One a year is wanted of the cross piece that a lead screw pulls along to raise a rover's scissor lift. Distances are from the centre plane, where the screw passes at right angles through a bronze nut. The nut has a 14 mm body 20 mm long and a flange 30 x 20 mm, with M3 screws 11 mm each side. It pushes by its flange, with up to 2,030 N under proof load.

That push goes to two arms centred at 93 mm each side. Outside each arm, centred at 108.5 mm, a roller turns on the same axis. Arms and rollers each take 12 mm of length, have 8 mm bores and must turn freely. A loose spacer 3.1 mm long sits on the axis between each arm and its roller. An M5 screw and washer at each end keep them on.

The nut pushes in the middle and the arms hold back at 93 mm, so this is a beam. I make it one piece: a nut block 30 mm long, 20 x 22 mm in section, with a 14 mm shaft on each side.

The worst section is where shaft meets block, 15 mm from the middle: 1,015 N × 78 mm = 79 N m, or 294 MPa. That is past the yield of 6061, so the bar is 7075-T6 at 503 MPa. A turned 2.5 mm radius there holds the corner's peak to about 1.4 times that, or 410 MPa.

The shafts step down to 7.95 mm journals at 86.8 mm and end at 114.7 mm, which leaves arms and rollers 0.2 mm of play at each end. At that step the bending is down to 6.3 N m, or about 130 MPa. The nut's flange bears on the block's face, so its M3 screws carry no lifting load. Both halves are turned against the tailstock, and the block is milled.

The model, in CadQuery:

```python
"""Drive bar. One piece along z with the nut block in its middle; the lead screw passes along x."""

import math
import cadquery as cq

PITCH = {2: 0.4, 3: 0.5, 4: 0.7, 5: 0.8, 6: 1.0, 8: 1.25}
LEAD_IN = 0.4
RUN = 0.05
END_PLAY = 0.2
FLANGE = 1  # of every plain bush
BAR_T = 10
OUTER_Y, INNER_Y = 108.5, 93
PIN_D = 8
BUSHED_W = BAR_T + 2 * FLANGE
NUT_BLOCK_L, NUT_BLOCK_W, NUT_BLOCK_H, DRIVE_BAR_D = 20, 30, 22, 14
NUT_D = 14
NUT_SCREW_Y = 11
DRIVE_SHOULDER, DRIVE_END = INNER_Y - BUSHED_W / 2 - END_PLAY, OUTER_Y + BUSHED_W / 2 + END_PLAY
DRIVE_THREAD = 14
DRIVE_ROOT_R = 2.5  # where each shaft runs into the nut block
TO_B = (1, 0, 0)
SIDES = (-1, 1)


def facing(point, way):
    """A place whose z axis points that way."""
    return cq.Location(cq.Plane(origin=point, normal=way))


def turned(*profile):
    """A solid of revolution about z through (radius, z) corners."""
    return cq.Workplane("XZ").polyline(profile).close().revolve(360, (0, 0), (0, 1)).val()


def core(d):
    """Tap drill of a metric thread."""
    return round(d - PITCH[d], 2)


def drilled_depth(d, thread):
    """How deep the tap drill goes under a blind thread."""
    return thread + math.ceil(3 * PITCH[d])


def point_of(d):
    """Height of a 118 degree drill point."""
    return d / 2 / math.tan(math.radians(59))


def tapped(d, thread):
    """The room of a blind tapped hole, from the origin down."""
    r, deep = core(d) / 2, drilled_depth(d, thread)
    return turned((0, 0), (d / 2, 0), (d / 2, -thread), (r, -thread), (r, -deep), (0, -deep - point_of(2 * r)))


def seat(d, depth):
    """The room of a through seat with a lead-in at both ends, from the origin down."""
    return turned(
        (0, 0),
        (d / 2 + LEAD_IN, 0),
        (d / 2, -LEAD_IN),
        (d / 2, LEAD_IN - depth),
        (d / 2 + LEAD_IN, -depth),
        (0, -depth),
    )


def both_ends(half):
    """A profile that is the same at both ends, from its +z half."""
    return [(r, -z) for r, z in reversed(half)] + list(half)


DRIVE_PROFILE = [
    (DRIVE_BAR_D / 2, DRIVE_SHOULDER),
    ((PIN_D - RUN) / 2, DRIVE_SHOULDER),
    ((PIN_D - RUN) / 2, DRIVE_END - LEAD_IN),
    ((PIN_D - RUN) / 2 - LEAD_IN, DRIVE_END),
]
NUT_THREAD = 7

part = (
    cq.Workplane("XY")
    .box(NUT_BLOCK_L, NUT_BLOCK_H, NUT_BLOCK_W)
    .union(cq.Workplane(obj=turned(*both_ends(DRIVE_PROFILE + [(0, DRIVE_END)]))))
    .edges("%CIRCLE")
    .filter(lambda e: abs(e.Center().z) < NUT_BLOCK_W)
    .fillet(DRIVE_ROOT_R)
)
part = part.cut(seat(NUT_D, NUT_BLOCK_L).moved(facing((NUT_BLOCK_L / 2, 0, 0), TO_B)))
for s in SIDES:
    part = part.cut(tapped(3, NUT_THREAD).moved(facing((NUT_BLOCK_L / 2, 0, s * NUT_SCREW_Y), TO_B)))
    part = part.cut(tapped(5, DRIVE_THREAD).moved(facing((0, 0, s * DRIVE_END), (0, 0, s))))

result = part
```
